- Upright pull tube that a truck driver slides down to open a bin's lid and pushes up to shut it. Heights from the pad, lid shut.
- Top end at 3,215: a 19 mm tube goes 90 mm into it, held by two 8 mm cross bolts 20 and 70 mm below the end.
- A handle is bolted to its side with 8 mm bolts at 1,730 and 1,766. The hand pulls or pushes with up to 200 N, about 110 mm off the tube's axis.
- A lock at 1,008 guides it in a 25 mm hole through 3 mm plate. Two 4 mm lever plates with 25.9 mm holes, cocked by 15°, must bite on it.
- Travel: 343 mm down at the top pin, which also swings up to 172 mm outward, so the tube leans up to 3.6° in the lock. It must never leave the lock.
- The pin that it drives is at 4,020.
- Stands in the rain; 1,000 needed a year.

The lock decides the outside. A 25.9 mm hole in a 4 mm plate, cocked by 15°, closes on a diameter of 24 mm, and that also slides in the 25 mm guide, where the lean takes up only 0.2 mm of the play. A 2 mm wall leaves a 20 mm bore, so the 19 mm tube slips in without machining.

I use S355, since the lever rims bite at the same few places and a stronger tube marks less. The tube's I is 8,430 mm⁴. A single tube of that size would buckle at about 1,900 N over the 3.0 m from lock to pin. The thinner top piece lowers that somewhat, but 200 N leaves ample room. The offset hand bends it with 22 Nm, or 31 MPa.

It is sawn to 2,455 mm and drilled 8.5 mm. The lower end at 760 stays well below the lock when the lid is shut, and is still about 420 above the pad when it is open. Hot-dip zinc goes under the powder coat, and both ends stay open to drain.

The part in OpenSCAD (millimetres):

```openscad
// Main tube.

$fn = 96;

PIVOT_D = 8.5;
PULL_PIN = [1537, 4020];
MAIN_D = 24;
MAIN_WALL = 2;
TUBE_X = PULL_PIN[0];
TUBE_FOOT = 760;
TUBE_JOINT = 3215;
SLEEVE = 90;
HANDLE_Z = 1748;

SLEEVE_BOLTS = [for (d = [20, SLEEVE - 20]) [TUBE_X, TUBE_JOINT - d]];
HANDLE_BOLTS = [for (d = [18, -18]) [TUBE_X, HANDLE_Z + d]];

d = MAIN_D;
wall = MAIN_WALL;
z0 = TUBE_FOOT;
z1 = TUBE_JOINT;
bolts = concat(SLEEVE_BOLTS, HANDLE_BOLTS);
x = TUBE_X;

module holes() {
    for (b = bolts)
        translate([b[0], 0, b[1]])
            rotate([90, 0, 0])
                cylinder(d = PIVOT_D, h = 2 * d, center = true);
}

difference() {
    translate([x, 0, z0])
        linear_extrude(height = z1 - z0)
            difference() {
                circle(d = d);
                circle(r = d / 2 - wall);
            }
    holes();
}
```
